- Carries an intermediate gear in the open gear row of a toy car, and must stay in place when the gear is pulled off.
- Datum: the outer face of the motor housing; outward is positive.
- Inner bearing: a round 4.9 mm hole from −2.2 to 0.
- Outer bearing: a side plate fitted afterwards, from 0.15 mm. It has a 6.2 mm recess down to 0.95 mm, then a hole that is 4.9 mm at its outer end, at 8.3.
- Gear: 5 mm wide, from 8.4 to 13.4, with a cross hole 4.7 mm over arms 1.8 mm wide. The child pushes it on.
- Batteries or gears lie behind the inner bearing; stay outside −3 mm.
- A tyre sweeps past the axle's outer end from 17.1 mm on.
- Speed 165 rpm, no grease. With the drive stalled, the neighbouring gears push with 19 N across the axis.
- 200,000 a year.

A gear that slides on by hand needs a cross axle, so the same section also turns in the round bearings: 4.75 mm over its arms in 4.9 mm holes. Acetal runs dry on the housing and springs enough for the press fit of 0.05 mm.

To keep the axle in when the gear is pulled, a collar 5.9 mm wide and 0.6 mm thick lies from 0.2 to 0.8 mm. The plate's recess closes over it and leaves 0.35 mm of end play. No clip or tool is needed.

The axle runs from −2.1 to 16.1 mm. Inside, that nearly fills the short bearing and stays off the batteries and gears. Outside, it stands 2.7 mm past the gear and ends 1 mm before the tyre.

The gear's middle is 2.6 mm beyond the bearing, so the stalled drive bends the axle with 19 × 2.6 / 7.05 = 7 MPa.

It is injection moulded, parted through two arms, with the gate at the inner end.

CAD program (CadQuery, mm):

```python
"""Idler axle, along x with +x outward. x counts from the car's middle: the housing's outer face, the brief's datum, lies at x = 15.9."""

import cadquery as cq

AXLE_D = 4.75  # 0.05 tight in a cross hole, as its arms are
AXLE_ARM = 1.85
LEAD_IN = 0.4
STOP_D = 5.9
STOP_T = 0.6
STOP_X = 16.1
IDLER_STUB_X = 13.8
IDLER_END_X = 32


def shaft(start, end):
    """A length of cross axle with both ends chamfered."""
    r = AXLE_D / 2
    corners = (
        cq.Workplane("YZ")
        .workplane(offset=start)
        .rarray(AXLE_D + AXLE_ARM, AXLE_D + AXLE_ARM, 2, 2)
        .rect(AXLE_D, AXLE_D)
        .extrude(end - start)
    )
    return (
        cq.Workplane("XY")
        .polyline([(start, 0), (end, 0), (end, r - LEAD_IN), (end - LEAD_IN, r), (start + LEAD_IN, r), (start, r - LEAD_IN)])
        .close()
        .revolve(360, (0, 0, 0), (1, 0, 0))
        .cut(corners)
    )


stop = cq.Workplane("YZ").workplane(offset=STOP_X).circle(STOP_D / 2).extrude(STOP_T)

result = shaft(IDLER_STUB_X, IDLER_END_X).union(stop)
```
